A reduction gear is needed for the middle of a toy's drive, slowing it 3:1 at its input and again at its output. It spins on a fixed 2 mm steel pin between two plastic walls 6.4 mm apart. Measured from the first wall, a ten-tooth driving pinion covers 0.25 to 3.15 mm, and a thirty-tooth driven wheel covers 3.35 to 5.95 mm. Both are module 0.5 with a 20° pressure angle and each tooth thinned by 0.06 mm, the pinion's profile shifted 0.15 mm outward and the wheel's 0.15 mm inward, and each axis lies 9.9 mm from this one. Up to 28 mN m passes through when the motor stalls, and it turns at about 1,300 rpm. It gets grease once, at assembly. With six in every set, the yearly need is 600,000.

The two 3:1 steps at 9.9 mm fix a thirty-tooth wheel and a ten-tooth pinion, and I mould them together in acetal, which runs well on steel. Their pitch circles call for 0.5 × 40 / 2 = 10 mm; the axes stand 0.1 mm closer because the bores' play parts them under load. Each tooth is thinned by 0.06 mm, so even at 9.9 mm the backlash is 0.12 - 2 × 0.1 × tan 20° = 0.05 mm.

The wheel is 2.4 mm wide and lies wholly under its driver. The pinion follows directly and ends 5.95 mm from the first wall, so it covers the driven wheel's full face. That is with the gear 0.25 mm off the first wall; when it slides up to that wall, each mesh loses 0.25 mm of its width. The pinion is the loaded end: 28 / 2.5 = 11 N on its teeth. With only ten teeth it would be undercut, so its profile is shifted outward and the wheel's inward by the same amount, with rounded roots.

A plain ring 0.3 mm thick ends the pinion, so that a smooth face rubs on the wall and not the tooth ends. Overall length is 6 mm, leaving 0.4 mm of end play. The 2.2 mm bore has a lead-in. The gate goes on the wheel's flat face on the pinion's side, away from the teeth. The driven wheel passes 0.7 mm from that face, and still 0.55 mm when the gear slides to the second wall, while a gate mark on the outer face would scrape the first wall.

The model, in build123d:

```python
"""Compound gear, along z from the wheel's outer face, which stands 0.25 mm from the first wall."""

import math
from build123d import *

PLAY = 0.2                        # running clearance
LEAD = 0.3                        # lead-in of the bore
PIN = 2.0
MODULE, SHIFT, PRESSURE_ANGLE, BACKLASH = 0.5, 0.3, 20, 0.06
PINION, WHEEL = 10, 30
WHEEL_W = 2.4
COMPOUND_W = 6
THRUST_RING = (3.8, 0.3)


def tan(degrees):
    return math.tan(math.radians(degrees))


def post(x, y, d, z0, z1, lean=0.0):
    """A round post or hole, d across at z0, that narrows toward z1."""
    base, length = Plane((x, y, z0), z_dir=(0, 0, z1 - z0)), abs(z1 - z0)
    return Solid.make_cone(d / 2, d / 2 - length * tan(lean), length, base) if lean else Solid.make_cylinder(d / 2, length, base)


def turned(section):
    """A half section of (radius, z), revolved."""
    with BuildPart() as part:
        with BuildSketch(Plane.XZ):
            Polygon(*section, align=None)
        revolve(axis=Axis.Z)
    return part.part


def bore(d, z0, z1, mouth=0.0):
    """A bore with a lead-in at z0; mouth carries the lead-in on outward."""
    way, r = math.copysign(1, z1 - z0), d / 2
    start = [(0, z0 - way * mouth), (r + LEAD, z0 - way * mouth)] if mouth else [(0, z0)]
    return turned([*start, (r + LEAD, z0), (r, z0 + way * LEAD), (r, z1), (0, z1)])


def gear_outline(teeth, module=MODULE, shift=0.0, phase=0.0, pressure_angle=PRESSURE_ANGLE):
    """Involute teeth with fully rounded roots; the first stands at the phase angle. A shifted pinion is topped."""
    pitch, angle = module * teeth / 2, math.radians(pressure_angle)
    base, tip = pitch * math.cos(angle), pitch + module * (shift + (0.8 if shift > 0 else 1))
    root, heel = pitch + module * (shift - 1.4), pitch + module * (shift - 1.1)
    thick = module * (math.pi / 2 + 2 * shift * math.tan(angle)) - BACKLASH * module / MODULE
    foot = max(base, heel)

    def flank(r, tooth, side):
        roll = math.acos(min(base / r, 1))
        half = thick / (2 * pitch) + math.tan(angle) - angle - math.tan(roll) + roll
        turn = math.radians(phase + 360 * tooth / teeth) + side * half
        return r * math.cos(turn), r * math.sin(turn)

    edges, radii = [], (foot, (foot + tip) / 2, tip)
    for k in range(teeth):
        edges += [Edge.make_three_point_arc(*(flank(r, k, side) for r in radii)) for side in (-1, 1)]
        edges += [Edge.make_line(flank(tip, k, -1), flank(tip, k, 1)),
                  Edge.make_three_point_arc(flank(heel, k, 1), flank(root, k + 0.5, 0), flank(heel, k + 1, -1))]
        if foot > heel:
            edges += [Edge.make_line(flank(heel, k, side), flank(foot, k, side)) for side in (-1, 1)]
    face = Face(Wire(edges))
    return face if face.normal_at().Z > 0 else -face


def pinion_outline(teeth=PINION, shift=SHIFT, pressure_angle=PRESSURE_ANGLE):
    return gear_outline(teeth, shift=shift, pressure_angle=pressure_angle)


def wheel_outline(teeth=WHEEL, shift=SHIFT, pressure_angle=PRESSURE_ANGLE):
    return gear_outline(teeth, shift=-shift, phase=180 / teeth, pressure_angle=pressure_angle)


def compound_blank(pinion, width):
    """A wheel and a pinion, which ends in a thrust ring."""
    ring_d, ring_t = THRUST_RING
    with BuildPart() as gear:
        extrude(wheel_outline(), amount=WHEEL_W)
        extrude(Pos(0, 0, WHEEL_W) * pinion, amount=width - ring_t - WHEEL_W)
        add(post(0, 0, ring_d - 0.05, width - ring_t, width))
    return gear.part


with BuildPart() as gear:
    add(compound_blank(pinion_outline(), COMPOUND_W))
    add(bore(PIN + PLAY, 0, COMPOUND_W), mode=Mode.SUBTRACT)

result = gear.part
```
